- A spinning disc with magnets turns the impeller in a closed bag above it. This part covers the disc and keeps spilled medium off it and the motor.
- Datum: the seat on the mounting ring, and the disc's axis.
- Ring: 110 mm across, with a spigot 75.8 mm across and 3 mm high. Four M4 screws at 48 mm radius stand 9 mm proud of the seat.
- Disc: 65 mm across, its top 58 mm above the seat, 360 rpm.
- Bag's plate: rests 63 mm above the seat, and must be within 6 mm of the disc.
- Surrounding vessel ring: 112 mm opening, from 47 to 62 mm above the seat.
- The impeller's magnets pull the top downward. The heights of the neighbours scatter by up to 0.95 mm.
- 150 needed yearly.

Between disc and bag there are 5 mm to share. The roof takes 3 mm and leaves 2 mm of air. Scatter uses up to 0.95 mm of that, so the roof may sag about 1 mm before it rubs. I estimate 0.55 mm, to be tested.

Metal here would heat and drag as the magnets pass, so the cap is acetal, turned from bar in one piece without a seam. The 70 mm bore clears the disc by 2.5 mm all round.

Outside, a 78 mm neck passes the vessel ring with 17 mm to spare. It widens in a cone to a 108 mm skirt, which sheds liquid and gives the screws material: the M4 threads are 10.5 mm deep for 9 mm of screw. The recess for the spigot is 4 mm deep, 1 mm more than the spigot, so the skirt always seats on the ring.

CAD program (build123d, mm):

```python
"""Drive cap."""

from build123d import *

PITCH = {3: 0.5, 4: 0.7, 5: 0.8, 6: 1, 10: 1}
RUN_OUT = 3  # pitches drilled under a blind thread
EDGE_R = 2
CAP_SPIGOT = 3
CAP_SPIGOT_D = 76
CAP_SKIRT_D, CAP_SKIRT_H, CAP_CONE_H, CAP_D, CAP_H = 108, 14, 42, 78, 63
CAP_BORE, CAP_ROOF, CAP_TAP = 70, 3, 10.5
CAP_SCREWS = [(48, 0), (0, 48), (-48, 0), (0, -48)]
HIGH = (Align.CENTER, Align.CENTER, Align.MAX)
CUT = Mode.SUBTRACT
FLIP = Rot(180, 0, 0)


def bore(d, depth):
    Cylinder(d / 2, depth, align=HIGH, mode=CUT)


def tapped(d, depth):
    bore(d, depth)
    bore(d - PITCH[d], depth + RUN_OUT * PITCH[d])


def half_section(*points):
    with BuildSketch(Plane.XZ) as section:
        Polygon(*points, align=None)
    return section.sketch


with BuildPart() as cap:
    revolve(half_section((0, 0), (CAP_SKIRT_D / 2, 0), (CAP_SKIRT_D / 2, CAP_SKIRT_H), (CAP_D / 2, CAP_CONE_H), (CAP_D / 2, CAP_H), (0, CAP_H)), Axis.Z)
    fillet(cap.edges().group_by(Axis.Z)[-1], EDGE_R)
    with Locations(FLIP):
        bore(CAP_BORE, CAP_H - CAP_ROOF)
        bore(CAP_SPIGOT_D, CAP_SPIGOT + 1)
    with Locations(*[Pos(x, y) * FLIP for x, y in CAP_SCREWS]):
        tapped(4, CAP_TAP)

result = cap.part
```
